An air cylinder turns a tool carrier half round through a rack and a pinion of 20.25 mm pitch radius. The cylinder's own end stops the outward stroke. You design the piece that stops the inward one at exactly half a turn.

Datum is the end face of the cylinder's nose, Ø22, where the Ø12 piston rod comes out. With the piston fully out, the near face of the lock nut on the rod stands 69 mm from it. The last 2 mm of rod before that nut is M10 thread. The piece rides with the rod, and its effect must be adjustable once, at assembly.

It meets the nose with up to 686 N at the end of each throttled stroke. The space is closed and lightly oiled. One a year.

Half a turn is π × 20.25 = 63.62 mm of rack. The nut starts 69 mm from the nose, so whatever fills the last 5.38 mm sets the stop. A plain ring on the rod, against the nut, does it.

The bore is 12.05 mm. It slides on the Ø12 rod, and of its length about 3 mm sits on the full diameter, enough to centre it while the adhesive sets. The outside is Ø18, inside the Ø22 nose, so the whole face lands on metal. That face is about 110 mm² after its chamfers, and 686 N gives only some 6 MPa.

C45 takes the repeated knocks without spreading. The ring is turned, bored and parted off 7.5 mm long, since facing only shortens it and setting the rack can move the nut up to 2 mm further out. At assembly its plain end is faced to suit the real half turn, nominally to the 5.38 mm drawn, and it is glued on. The end toward the nose has 0.3 mm chamfers, so that no burr shifts the stop.

The model, in CadQuery:

```python
"""Stop ring. Z = 0 is the end against the lock nut; Z points toward the cylinder's nose."""

import math
import cadquery as cq

RUN = 0.05  # play of a running fit, here added to the bore
MODULE = 1.5
TEETH = 27
PITCH_R = MODULE * TEETH / 2
RACK_SETTING = 2  # free thread behind the rod's lock nut, so that the rack can be set either way
RACK_TRAVEL = math.pi * PITCH_R
STOP_RING_D = 18  # on the turret cylinder's rod

# the turret's round air cylinder, short pattern
TURN_STROKE = 64
TURN_ROD = 12
TURN_NECK = 3
STOP_RING_L = TURN_NECK + TURN_STROKE + RACK_SETTING - RACK_TRAVEL  # faced to end the way in at a half turn; the rod's thread in the rack sets the way out

bore, r = (TURN_ROD + RUN) / 2, STOP_RING_D / 2

result = (
    cq.Workplane("XY")
    .circle(r)
    .circle(bore)
    .extrude(STOP_RING_L)
    .faces(">Z")
    .edges()
    .chamfer(0.3)
)
```
